A lever clamps the gripper on our robot. This slide keeps the lever shut until a thumb moves it 2.5 mm toward 0°; a spring returns it. It lies on the clamp's carrier plate, top face z = 0, in the low space under the wrist.

- Wrist: a Ø63 spigot down to the plate, and a Ø75 body above z = 6.5.
- Two shoulder screws guide the slide: radius 37.5 at 58° and 82°, shoulder Ø3.96 × 4, heads 2 high.
- Locking pin: Ø3 × 14, on radius 44 at 68°. It hangs down past the plate's edge, radius 41, to the lever. It is carried by the slide.
- Return spring: Ø2.5, 8 long at rest. It lies along the direction of travel and bears on the shoulder of the 82° screw, on the side away from 0°.

Keep within radius 50. Hands may be oily. 2,500 a year.

The space is a narrow arc, so the slide is one too: radius 32.5 to 43, from 50 to 102°. At rest it stands 1 mm off the wrist's spigot, and still more than 0.5 mm when slid. Its outer edge lies beyond the Ø75 body, where a thumb can push it.

At 3.8 mm thick it has 0.2 mm of play under the screw heads. The heads end at z = 6, below the wrist. Two slots, 4.04 mm wide with 2.5 mm between their end centres, guide the slide, and their ends stop it.

The return spring lies in a channel cut from below, 3 mm wide and 2.7 mm deep. The carrier plate closes it, and a roof of 1.1 mm remains. A rounded boss carries the locking pin outside the plate's edge, in a Ø2.98 press hole.

The flat outline with its pocket is milled from 6061 and black anodised.

The model, in FreeCAD:

```python
"""Changer catch."""

import math
import FreeCAD as App
import Part
from FreeCAD import Vector

REAMED_UNDER = 0.02
CATCH_SPAN, CATCH_HEIGHT, CATCH_SCREWS, CATCH_SHOULDER, CATCH_TRAVEL = (32.5, 43, 50, 102), 3.8, (37.5, (58, 82)), 4, 2.5
CATCH_PIN_AT = (44, 68)
CATCH_PIN = (3, 14)
CATCH_SPRING_FITTED = 8
LIGHT_SPRING, SPRING_ROOM = (2.5, 0.3), 2.7  # return spring: across, wire; depth of its channel

CORNER, NECK = 2, 5  # outline radii: corners of the sector, blends into the pin's boss


def polar(r, angle, z=0):
    return Vector(r * math.cos(math.radians(angle)), r * math.sin(math.radians(angle)), z)


def around(r, angles, z=0):
    return [polar(r, a, z) for a in angles]


def arc(centre, r, start, end):
    return Part.makeCircle(r, centre, Vector(0, 0, 1), start, end)


def prism(edges, height):
    return Part.Face(Part.Wire(edges)).extrude(Vector(0, 0, height))


def slot(x1, x2, y, width, height):
    """Slot along x, with the centres of its ends at x1 < x2."""
    r = width / 2
    return prism([
        arc(Vector(x2, y, 0), r, -90, 90),
        Part.makeLine(Vector(x2, y + r, 0), Vector(x1, y + r, 0)),
        arc(Vector(x1, y, 0), r, 90, 270),
        Part.makeLine(Vector(x1, y - r, 0), Vector(x2, y - r, 0)),
    ], height)


def catch_outline():
    inner, outer, start, end = CATCH_SPAN
    origin = Vector(0, 0, 0)

    # corners: radius to their centres, and angle from the straight side
    r_in, r_out = inner + CORNER, outer - CORNER
    a_in = math.degrees(math.asin(CORNER / r_in))
    a_out = math.degrees(math.asin(CORNER / r_out))
    side_in = math.sqrt(r_in ** 2 - CORNER ** 2)
    side_out = math.sqrt(r_out ** 2 - CORNER ** 2)

    # blends: triangle of the origin, the pin and the centre of the blend
    r_pin, at = CATCH_PIN_AT
    r_neck, reach = outer + NECK, CATCH_PIN[0] + NECK
    turn = math.degrees(math.acos((r_pin ** 2 + r_neck ** 2 - reach ** 2) / (2 * r_pin * r_neck)))
    lean = 180 - math.degrees(math.acos((r_pin ** 2 + reach ** 2 - r_neck ** 2) / (2 * r_pin * reach)))

    return [
        arc(origin, outer, start + a_out, at - turn),
        arc(polar(r_neck, at - turn), NECK, at - lean + 180, at - turn + 180),
        arc(polar(r_pin, at), CATCH_PIN[0], at - lean, at + lean),
        arc(polar(r_neck, at + turn), NECK, at + turn + 180, at + lean + 180),
        arc(origin, outer, at + turn, end - a_out),
        arc(polar(r_out, end - a_out), CORNER, end - a_out, end + 90),
        Part.makeLine(polar(side_out, end), polar(side_in, end)),
        arc(polar(r_in, end - a_in), CORNER, end + 90, end - a_in + 180),
        arc(origin, inner, start + a_in, end - a_in),
        arc(polar(r_in, start + a_in), CORNER, start + a_in + 180, start + 270),
        Part.makeLine(polar(side_in, start), polar(side_out, start)),
        arc(polar(r_out, start + a_out), CORNER, start - 90, start + a_out),
    ]


def catch_slots():
    return [slot(p.x - CATCH_TRAVEL, p.x, p.y, CATCH_SHOULDER + 0.04, CATCH_HEIGHT) for p in around(*CATCH_SCREWS)]


def catch_spring_seat():
    """The spring stands on the shoulder of the second screw."""
    p = around(*CATCH_SCREWS)[1]
    return Vector(p.x - CATCH_SHOULDER / 2 + 0.02, p.y, SPRING_ROOM / 2)


def catch_channel():
    """Ends of the spring's channel, 3 wide."""
    seat = catch_spring_seat()
    x, y = seat.x, seat.y
    return Vector(x, y, 0), Vector(x - CATCH_SPRING_FITTED + math.sqrt(1.5 ** 2 - (LIGHT_SPRING[0] / 2) ** 2), y, 0)


start, end = catch_channel()
# its pin locks the shut lever until a thumb slides it toward +x, which is 0°
catch = prism(catch_outline(), CATCH_HEIGHT)
for screw_slot in catch_slots():
    catch = catch.cut(screw_slot)
catch = catch.cut(slot(end.x, start.x, start.y, 3, SPRING_ROOM))
catch = catch.cut(Part.makeCylinder((CATCH_PIN[0] - REAMED_UNDER) / 2, CATCH_HEIGHT + 2, polar(*CATCH_PIN_AT, -1)))

result = catch.removeSplitter()
Part.show(result)
```
